This plate hangs a gearmotor under the chassis of a small toy robot. Two go into each of 20,000 kits a year. All positions are from the wheel's axis.

- The gearbox lies flat against the inner face. It has 3.3 mm pins, 1.8 mm long, at 12.5 and 25 mm ahead, and takes an M3 × 8 screw 12.5 mm behind. Its nut lies 1.3 to 3.7 mm inside the gearbox face.
- A 4.7 mm shaft turns through the plate on the axis.
- Two angle brackets, 2.6 mm thick, lie on the outer face. Their M3 × 8 screws are 25 mm ahead and 25 mm behind, 12.5 mm up, with nuts 2.4 mm thick.
- The chassis underside is 18.75 mm up. The next plate ends 31.3 mm ahead. The floor is 18.5 mm down.

A stalled wheel twists the gearbox with 0.15 N m. Children take the joint apart often.

All the fixings fall on a 12.5 mm grid, so two rows of five holes cover them: the shaft, pins and gearbox screw in the lower row, the brackets in the upper. The plate measures 62.4 × 24.9 mm and stops just short of the chassis and the plate ahead.

Thickness follows from the bracket screws: 3 + 2.6 + 2.4 = 8 mm, so an M3 × 8 ends flush with its nut.

The hole on the axis is 5.2 mm, which leaves about 0.2 mm round the turning shaft. The others narrow to 3.4 mm and pass both the pins and the M3 screws.

At stall the brackets, 50 mm apart, each take 0.15 / 0.05 = 3 N. That is light work for moulded ABS, so both faces can carry 0.35 mm relief. Four holes between the rows are left for the child's own building.

CAD program (build123d, mm):

```python
"""Motor plate. The origin is the plate's middle, 6.25 above the wheel's axis; x runs to the rear, y up."""

from functools import cache
from build123d import *

pitch = 12.5
half = pitch / 2
thick = 3  # every plate and strip
width = 12.4  # of a strip
hole_d, large_d = 3.4, 5.2
hole_land, hole_flare = 0.4, 0.15  # only the land grips the kit's building pegs, 3.46 across; the gearbox's 3.3 pins go in freely; the flat faces hold the joint square
plate_corner, plate_edge = 0.8, 0.3
relief_depth, relief_rim, relief_rib = 0.35, 0.8, 0.9
hexagon_flats, collar_wall, dimple_d = 9.6, 1.25, 5.8


def turned(profile, mode=Mode.ADD):
    """Revolves a profile of (radius, z) about z."""
    with BuildSketch(Plane.XZ) as section:
        with BuildLine():
            Polyline(*profile, close=True)
        make_face()
    revolve(section.sketch, Axis.Z, mode=mode)


def spaced(n):
    """n places a pitch apart, about the middle."""
    return [(k - (n - 1) / 2) * pitch for k in range(n)]


@cache
def kit_hole(d):
    """The room of a hole through a plate: a land in the middle, flared toward both mouths."""
    r, z, land = d / 2, thick / 2, hole_land / 2
    with BuildPart() as room:
        turned([(0, -z), (r + hole_flare, -z), (r, -land), (r, land), (r + hole_flare, z), (0, z)])
    return room.part


def plate(outline, field, holes, large=(), dimples=(), between=()):
    """A kit plate with its relief in both faces.

    holes are (x, y, turn of the hexagon round it); field is the face inside the rim;
    dimples are the round hollows between the rows of a wide plate, between the holes in them.
    """
    frames = [Location((x, y, 0), (0, 0, turn)) for x, y, turn in holes]
    small = [(x, y) for x, y, _ in holes if (x, y) not in large] + list(between)
    with BuildSketch() as relief:
        if dimples:
            with Locations(*dimples):
                Circle(dimple_d / 2)
        else:
            add(field)
            with Locations(*frames):
                RegularPolygon(hexagon_flats / 2 + relief_rib, 6, major_radius=False, mode=Mode.SUBTRACT)
        with Locations(*frames):
            RegularPolygon(hexagon_flats / 2, 6, major_radius=False)
        add(field, mode=Mode.INTERSECT)
        with Locations(*[(x, y) for x, y, _ in holes]):
            Circle(hole_d / 2 + collar_wall, mode=Mode.SUBTRACT)
        if large:
            with Locations(*large):
                Circle(large_d / 2 + collar_wall, mode=Mode.SUBTRACT)
    hollows = [face for face in relief.faces() if face.area > 1.5]
    with BuildPart() as part:
        extrude(outline, thick / 2, both=True)
        fillet(part.edges().group_by(Axis.Z)[0] + part.edges().group_by(Axis.Z)[-1], plate_edge)
        add([Pos(x, y) * kit_hole(d) for places, d in ((small, hole_d), (large, large_d)) for x, y in places], mode=Mode.SUBTRACT)
        extrude([Pos(Z=z) * face for face in hollows for z in (thick / 2 - relief_depth, -thick / 2)], relief_depth, dir=(0, 0, 1), mode=Mode.SUBTRACT)
    return part.part


def cornered(corners):
    """The outline of a plate with these corners, and the field inside its rim."""
    with BuildSketch() as outline:
        Polygon(*corners, align=None)
        fillet(outline.vertices(), plate_corner)
    with BuildSketch() as field:
        Polygon(*corners, align=None)
        offset(amount=-relief_rim, kind=Kind.INTERSECTION)
    return outline.sketch, field.sketch


columns = 5
rows = 2
large = [(0, -half)]
turn = 0

x, y = (spaced(n)[-1] + width / 2 for n in (columns, rows))
holes = [(u, v, turn) for u in spaced(columns) for v in spaced(rows)]
dimples = [(u, v) for u in spaced(columns + 1) for v in spaced(rows + 1) if rows > 1 and (abs(u) < x or abs(v) < y)]
between = [(u, v) for u in spaced(columns - 1) for v in spaced(rows - 1)]

result = plate(*cornered([(-x, -y), (x, -y), (x, y), (-x, y)]), holes, large, dimples, between)
```
